- Joins a robot's elbow joint to its forearm tube at a right angle.
- Datum: where the two axes cross; z toward the joint, x along the forearm.
- Joint's plug: 70 mm, z = 41.5 to 55.5, with a 77 mm shoulder at 55.5. Twelve 90° seats at z = 51.5, the first 15° from x; a clocking hole at z = 45 on +x. Skin 87 mm at z = 48.5.
- Forearm's plug: 60 mm, x = 44.5 to 57.5, with a shoulder at 57.5. Eight 90° seats at x = 54.0, the first 22.5° from −z; a 3 mm pin at x = 54.2 on −z, out to radius 33.2. Skin 75 mm at x = 51.5.
- Rubber bands cover both joints, flush with the skins, round collars of 77 mm at the joint and 67 mm at the forearm.
- Three 1.7 mm wires pass inside, bent to 30 mm.
- Load: 60 N m bending, and the joint's peak torque, 60 N m about z. IP54.
- 600 a year.

A hollow right-angle bend can't release a steel core, so I cast it in a metal die round a sand core, in A356, heat treated. Both couplings are then milled and bored in true relation.

The skin runs from 87 to 75 mm round an inner throat of only 3 mm radius, which is what fits both seams so close to the crossing point. The wall is 5 mm in the middle of the bend. There 60 N m gives 60,000 × 40.5 / 866,000 = 2.8 MPa, and in the forearm's collar, the thinnest section, 60,000 × 33.5 / 353,000 = 5.7 MPa before its holes. The joint's torque shears its own collar at 60,000 × 38.5 / 1,094,000 = 2.1 MPa, also before holes. Casting and stiffness set the wall, not strength. It thickens toward the ends, where 8.5 and 7.5 mm remain outside the bored sockets.

The collars are tapped M4 and M3 for cone-point screws, 0.3 mm short of the plugs' seats, so that tightening draws both shoulders in. The forearm's pin slides into an open 3.2 mm slot; an M3 screw clocks the joint's plug.

CAD program (build123d, mm):

```python
"""Elbow."""

import math
from dataclasses import dataclass
from functools import cache
from build123d import *

ELBOW_OFFSET = 110.5
CONE_POINT = {3: (0.75, 1.5), 4: (1, 2)}  # ISO 4027, 90 degrees: across the tip, key
CAP_SCREWS = {  # ISO 4762: thread, length
    "Reducer screw": (3, 25), "Long reducer screw": (3, 30), "Output screw": (3, 20), "Plate screw": (3, 12), "Bracket screw": (3, 16),
    "Inlet screw": (2.5, 8), "Board screw": (3, 6), "Clamp screw": (2, 10), "Head screw": (2, 10),
}
LEAD_IN = 0.5
PILOT = 0.01
BOND = 0.05
CAM_BOND = 0.02  # on the diameter
LIGHT_PRESS = 0.01
BARREL_STEP = 0.5
BAND_STRETCH = 1.6
ALIGN_BACK, ALIGN_SPOT_D, ALIGN_SPOT, ALIGN_HOLE = 3.5, 6, 0.3, 3.2
SOCKET_DEPTH = 8
COUPLER_FOOT, COUPLER_SINK = 0.7, 0.3  # the screws' threads above the seam, and their ends below the collar's face
DRAW = 0.3  # the seats lie this much further out than the screws; the two jigs and the thread's float stray by 0.2 together
KEY_SLOT_FOOT = 0.8
HOUSING_WALL = 3
CAST_STOCK = 1.2
WINDOW_H = 10
WINDOW_DROP = 1
GEAR_INSET, GEAR_RIM = 4, 3  # output face inside the mouth; bolt circle inside the rim
FLEX_FLANGE = 3
SEAL_W = 4
SEAL_RING = 4
SEAL_RELIEF = 0.1
BEARING_LIP = 1.5
END_FLOAT = 0.25
TUBE_SEAT = 10
REAR_PLATE_T = 6
SKIRT_GAP = 0.5
TRACK_W = 3.5
SOLENOID_D = 13
ELBOW_FACE, ELBOW_THROAT, ELBOW_WALL = 51.5, 3, 5


def sin(degrees):
    return math.sin(math.radians(degrees))


def cos(degrees):
    return math.cos(math.radians(degrees))


@dataclass(frozen=True)
class Connector:
    """A socket and its keyed plug, from the side unless it is upright. The origin is the foot of the mouth, and the lead leaves along +x."""

    name: str
    series: str
    width: float
    depth: float
    height: float
    plug: float
    pitch: float
    blade: tuple = ()  # of a flat tab that stands on edge: long, wide
    upright: bool = False
    spare: int = 0  # empty ways, which lie to one side of the lead

    level = property(lambda c: TAB_Z if c.blade else c.height / 2)  # of the lead, above the board
    engaged = property(lambda c: c.blade[0] if c.blade else c.depth - 1.5)


ARM_MOTOR = Connector("Arm motor", "Amass MR30, 3 ways, 15 A", 11.5, 11, 5.2, 7, 3.5)
WRIST_MOTOR = Connector("Wrist motor", "Molex Pico-Lock 2.0, 4 ways, 6.5 A", 12, 7.6, 2, 2.5, 2, spare=1)
TAB_Z = 4.6


@dataclass(frozen=True)
class Drive:
    """A round drive board."""

    name: str
    r: float
    post_r: float
    notch_r: float
    branch_fan: tuple
    motor: Connector
    motor_wire: float

    @property
    def lead_r(self):
        """Leads rise past the edge at this radius."""
        return self.r + 1.3


ARM_DRIVE = Drive("Arm drive board", 37, 33, 36.5, (35, 0, -55), ARM_MOTOR, 1.6)
WRIST_DRIVE = Drive("Wrist drive board", 32, 28, 30, (30, 0, -45), WRIST_MOTOR, 1.3)
THREE_SCREWS = (60, 180, 300)


@dataclass(frozen=True)
class Size:
    """A joint module. The origin is where the branch's axis (+x) crosses the joint's; the cap is at +z."""

    name: str
    d: float  # at the mouth and the branch
    mouth: float
    branch: float
    seam: float
    top: float
    wave: float
    band: float
    cap_r: float
    cap_angles: tuple
    collar_d: float
    collar: float
    plug_d: float
    couplers: int
    coupler: tuple  # thread, length
    gear: int
    gear_d: float
    gear_l: float
    race_l: float
    flex_d: float
    ring_d: float
    ring_l: float
    ring_pcd: float
    gear_screws: int
    gear_screw: str
    ring_screws: int
    stator_d: float
    stator_bore: float
    stack: float
    end_turns: float
    bearing: str
    journal_d: float
    bearing_d: float
    bearing_w: float
    shaft_bore: float
    clip: tuple  # groove diameter, thickness
    preload_t: float
    brake_t: float
    brake_newtons: float
    tube_stock: float
    tube_d: float
    tube_bore: float
    tube_bearing: str
    tube_bearing_d: float
    track_r: float
    drive: Drive
    motor_torque: float
    motor_peak: float
    rated: float
    peak: float

    # Radii
    r = property(lambda s: s.d / 2 + BARREL_STEP)
    room_r = property(lambda s: s.r - HOUSING_WALL)
    gear_r = property(lambda s: (s.gear_d + PILOT) / 2)
    gear_screw_r = property(lambda s: s.gear_d / 2 - GEAR_RIM)
    race_r = property(lambda s: s.ring_d / 2 + GEAR_RIM)
    pocket_r = property(lambda s: s.ring_pcd / 2 + GEAR_RIM)
    stator_r = property(lambda s: (s.stator_d + BOND) / 2)
    seal_r = property(lambda s: s.journal_d / 2 + SEAL_RING)
    journal_r = property(lambda s: (s.journal_d + LIGHT_PRESS) / 2)
    seal_track_r = property(lambda s: (s.journal_d - SEAL_RELIEF) / 2)
    bearing_r = property(lambda s: s.bearing_d / 2)
    lip_r = property(lambda s: s.journal_d / 2 + 3)
    hub_r = property(lambda s: s.bearing_d / 2 + 2.5)
    seat_r = property(lambda s: s.journal_d / 2 - 0.5)
    seat_fit_r = property(lambda s: s.seat_r - PILOT / 2)
    cam_seat_r = property(lambda s: s.seat_r - CAM_BOND / 2)
    nose_r = property(lambda s: s.journal_d / 2 - 1.5)
    body_r = property(lambda s: s.journal_d / 2 + 1.25)
    boss_r = property(lambda s: s.track_r - TRACK_W)
    clamp_screw_r = property(lambda s: (s.seat_r + s.boss_r) / 2)
    plate_screw_r = property(lambda s: s.room_r - 3.25)
    sink_r = property(lambda s: (s.plug_d - s.collar_d + CONE_POINT[s.coupler[0]][0]) / 2 + COUPLER_SINK + s.coupler[1] + DRAW)
    band_bore = property(lambda s: (s.collar_d - BAND_STRETCH) / 2)
    pin_r = property(lambda s: s.track_r + 1 + SOLENOID_D / 2)
    head_r = property(lambda s: s.boss_r + 0.8)

    # Heights
    output_z = property(lambda s: GEAR_INSET - s.mouth)
    gear_z = property(lambda s: s.output_z + s.gear_l)
    gear_tap = property(lambda s: CAP_SCREWS[s.gear_screw][1] - s.race_l - FLEX_FLANGE + 2)
    front_z = property(lambda s: s.gear_z + SEAL_W + BEARING_LIP)
    stack_z = property(lambda s: s.front_z + s.bearing_w + 1.5)
    stack_top = property(lambda s: s.stack_z + s.stack)
    skirt_z = property(lambda s: s.stack_top + SKIRT_GAP)
    rear_z = property(lambda s: s.stack_top + 2)
    spring_z = property(lambda s: s.rear_z + s.bearing_w + s.preload_t + END_FLOAT)
    seat_z = property(lambda s: s.stack_top + s.end_turns + 1)
    deck = property(lambda s: s.seat_z + REAR_PLATE_T)
    window_z = property(lambda s: s.deck - WINDOW_DROP + WINDOW_H / 2)
    coupling_z = property(lambda s: -s.mouth - s.band)
    tube_z = property(lambda s: s.output_z - SEAL_W - TUBE_SEAT)


MEDIUM = Size(
    "Medium", d=87, mouth=53, branch=53, seam=34, top=64, wave=28, band=9, cap_r=36.5, cap_angles=THREE_SCREWS,
    collar_d=77, collar=7, plug_d=70, couplers=12, coupler=(4, 5),
    gear=17, gear_d=80, gear_l=26.5, race_l=16, flex_d=43, ring_d=60, ring_l=6.5, ring_pcd=54, gear_screws=12, gear_screw="Long reducer screw", ring_screws=16,
    stator_d=65, stator_bore=38, stack=16, end_turns=5, motor_torque=0.5, motor_peak=0.9, rated=32, peak=60,
    bearing="6804", journal_d=20, bearing_d=32, bearing_w=7, shaft_bore=14.5, clip=(18, 1.2), preload_t=0.4, brake_t=0.3, brake_newtons=35,
    tube_stock=13.5, tube_d=12, tube_bore=10, tube_bearing="F6701", tube_bearing_d=18, track_r=19, drive=ARM_DRIVE)
SMALL = Size(
    "Small", d=75, mouth=44.5, branch=48, seam=31, top=61, wave=25, band=10, cap_r=30, cap_angles=THREE_SCREWS,
    collar_d=67, collar=6, plug_d=60, couplers=8, coupler=(3, 5),
    gear=14, gear_d=70, gear_l=23.5, race_l=14, flex_d=35, ring_d=50, ring_l=6, ring_pcd=44, gear_screws=8, gear_screw="Reducer screw", ring_screws=8,
    stator_d=50, stator_bore=30, stack=12, end_turns=4, motor_torque=0.2, motor_peak=0.46, rated=10, peak=30,
    bearing="6803", journal_d=17, bearing_d=26, bearing_w=5, shaft_bore=11, clip=(15.2, 1), preload_t=0.3, brake_t=0.2, brake_newtons=15.5,
    tube_stock=10.2, tube_d=10, tube_bore=8, tube_bearing="F6700", tube_bearing_d=15, track_r=17, drive=WRIST_DRIVE)
ELBOW_MOUTH = ELBOW_OFFSET + MEDIUM.coupling_z
ELBOW_IN = Pos(0, 0, ELBOW_MOUTH)
ELBOW_OUT = Location(Plane((ELBOW_FACE, 0, 0), (0, 0, -1), (1, 0, 0)))
DOWN = (Align.CENTER, Align.CENTER, Align.MAX)


def evenly(count, start=0):
    return [start + 360 * k / count for k in range(count)]


def circle_of(r, angles, z=0):
    """Upright places on a bolt circle, each with x outward."""
    return [Rot(0, 0, a) * Pos(r, 0, z) for a in angles]


def radial(r, angles, z):
    """Places round a barrel, each with z outward."""
    return [place * Rot(0, 90, 0) for place in circle_of(r, angles, z)]


def coupler_places(s, r, draw=0):
    return radial(r, evenly(s.couplers, 180 / s.couplers), COUPLER_FOOT + s.coupler[0] / 2 + draw)


def align_place(r):
    return radial(r, [0], -ALIGN_BACK)[0]


def section(*corners):
    """A half section about z, from corners (r, z), (r, z, chamfer, size) or (r, z, fillet, radius)."""
    with BuildSketch(Plane.XZ) as half:
        Polygon(*[corner[:2] for corner in corners], align=None)
        for r, z, finish, size in (corner for corner in corners if corner[2:]):
            finish(half.vertices().sort_by_distance((r, z, 0))[0], size)
    return half.sketch


@cache
def counterbore(d, depth, head_d, head_depth):
    with BuildPart() as hole:
        revolve(section((0, 1), (head_d / 2, 1), (head_d / 2, -head_depth), (d / 2, -head_depth), (d / 2, -depth), (0, -depth)))
    return hole.part


def cut(tool, places):
    with Locations(*places):
        add(tool, mode=Mode.SUBTRACT)


def drill(d, depth, places):
    if places:
        with Locations(*places):
            Cylinder(d / 2, depth, align=DOWN, mode=Mode.SUBTRACT)


def add_collar(s, at):
    """The collar and socket that take a plug."""
    with Locations(at):
        add(collar_ring(s))
    cut(socket_bore(s), [at])


@cache
def collar_ring(s):
    with BuildPart() as ring:
        revolve(section((0, 0), (s.collar_d / 2, 0), (s.collar_d / 2, s.collar), (0, s.collar)))
    return ring.part


@cache
def socket_bore(s):
    r = s.plug_d / 2
    with BuildPart() as bore:
        revolve(section((0, -SOCKET_DEPTH), (r, -SOCKET_DEPTH), (r, s.collar - LEAD_IN), (r + LEAD_IN, s.collar), (0, s.collar)))
    return bore.part


def drill_collar(s, at, keyed=False):
    """An alignment screw clocks the coupling or, where it is keyed, a pin under the band."""
    drill(s.coupler[0], (s.collar_d - s.plug_d) / 2 + 1, [at * p for p in coupler_places(s, s.collar_d / 2)])
    if keyed:
        with Locations(at * Pos(0, 0, KEY_SLOT_FOOT)):
            Box(s.d / 2, ALIGN_HOLE, s.collar, align=(Align.MIN, Align.CENTER, Align.MIN), mode=Mode.SUBTRACT)
    else:
        cut(counterbore(3, (s.d - s.plug_d) / 2 + 1, ALIGN_SPOT_D, ALIGN_SPOT), [at * align_place(s.d / 2)])


@cache
def elbow_bend(hollow=False, past=0):
    """Circles that fan about the throat, with a straight at each end."""
    pivot = Vector(MEDIUM.d / 2 + ELBOW_THROAT, 0, SMALL.d / 2 + ELBOW_THROAT)
    ends = [(s.d - s.plug_d) / 2 + CAST_STOCK for s in (MEDIUM, SMALL)]
    rings = []
    for angle in range(0, 91, 10):
        t = angle / 90
        ease = t * t * (3 - 2 * t)
        r = (MEDIUM.d + (SMALL.d - MEDIUM.d) * ease) / 2
        wall = ends[0] + (ends[1] - ends[0]) * ease
        wall += (ELBOW_WALL - wall) * sin(2 * angle) ** 2
        out = Vector(-cos(angle), 0, -sin(angle))
        rings.append((Plane(pivot + out * (ELBOW_THROAT + r), -out, (sin(angle), 0, -cos(angle))), r - wall * hollow))
    with BuildPart() as bend:
        for plane, r in rings:
            with BuildSketch(plane):
                Circle(r)
        loft()
        for (plane, r), length in ((rings[0], pivot.Z - ELBOW_MOUTH - past), (rings[-1], ELBOW_FACE - pivot.X + past)):
            with BuildSketch(plane):
                Circle(r)
            extrude(amount=length)
    return bend.part


@cache
def make_elbow():
    with BuildPart() as elbow:
        add(elbow_bend())
        add(elbow_bend(hollow=True, past=1), mode=Mode.SUBTRACT)
        add_collar(MEDIUM, ELBOW_IN)
        add_collar(SMALL, ELBOW_OUT)
        drill_collar(MEDIUM, ELBOW_IN)
        drill_collar(SMALL, ELBOW_OUT, keyed=True)
    return elbow.part


result = make_elbow()
```
